If the window cleaning robot falls, this part catches it: a 4 mm safety rope is tied to it. It sits in a plastic pocket, 40.4 mm wide, 9.0 mm front to back and 7 mm deep, open downwards. Take the pocket's centre as datum. In the middle, 17 mm of the pocket's width is open to the rear, and the robot's outside lies 9.9 mm behind the datum; nothing may stand out past it. Two 2.9 mm screws with 5.5 mm heads come up from below, 15 mm either side of the centre. A fall pulls 700 N rearward, or 350 N downward out of the pocket. It must not let go, though it may bend. It lives outdoors in spray. Quantity: 40,000 a year.

The rope's rearward pull should go into the pocket's walls, not into the screws. So the part is a flat bar, 40 x 8.6 mm, with a 13.4 mm round eye in its middle that reaches 9.3 mm rearward and stays inside the body. It is stamped from 2.5 mm stainless 304, which needs no coating, and tumbled so that its edges spare the rope.

The 6 mm hole leaves 3.7 mm of metal round it. Taken as a thin free ring, 700 N bends that by 0.318 x 700 x 4.85 = 1,080 N mm, or 190 MPa, under the proof stress of about 230 MPa.

The downward pull is harder on it, and only the screws hold the bar in the pocket against it. Between the screws, 175 N x 15 mm on the 7.9 mm³ section beside the hole gives 330 MPa. The eye may bend there, but the steel's strength is about 520 MPa. The 3.5 mm screw holes clear the 2.9 mm screws.

The part in CadQuery (millimetres):

```python
"""Rope eye."""

import cadquery as cq

CLEAR = 3.3
ROPE_X = 15
ROPE_REACH = 2.6
ROPE_T, ROPE_BAR, ROPE_W, ROPE_HOLE = 2.5, (40, 8.6), 13.4, 6


def rope_eye():
    """A bar across the pocket's rear opening, held at both ends, with the eye in its middle."""
    bar = cq.Workplane("XY").rect(*ROPE_BAR).extrude(ROPE_T).edges("|Z").fillet(2)
    ring = cq.Workplane("XY").center(0, ROPE_REACH).circle(ROPE_W / 2).extrude(ROPE_T)
    hole = cq.Workplane("XY").center(0, ROPE_REACH).circle(ROPE_HOLE / 2).extrude(ROPE_T)
    screws = (
        cq.Workplane("XY")
        .pushPoints([(-ROPE_X, 0), (ROPE_X, 0)])
        .circle(CLEAR / 2 + 0.1)
        .extrude(ROPE_T)
    )
    return bar.union(ring).cut(hole).cut(screws)


result = rope_eye()
```
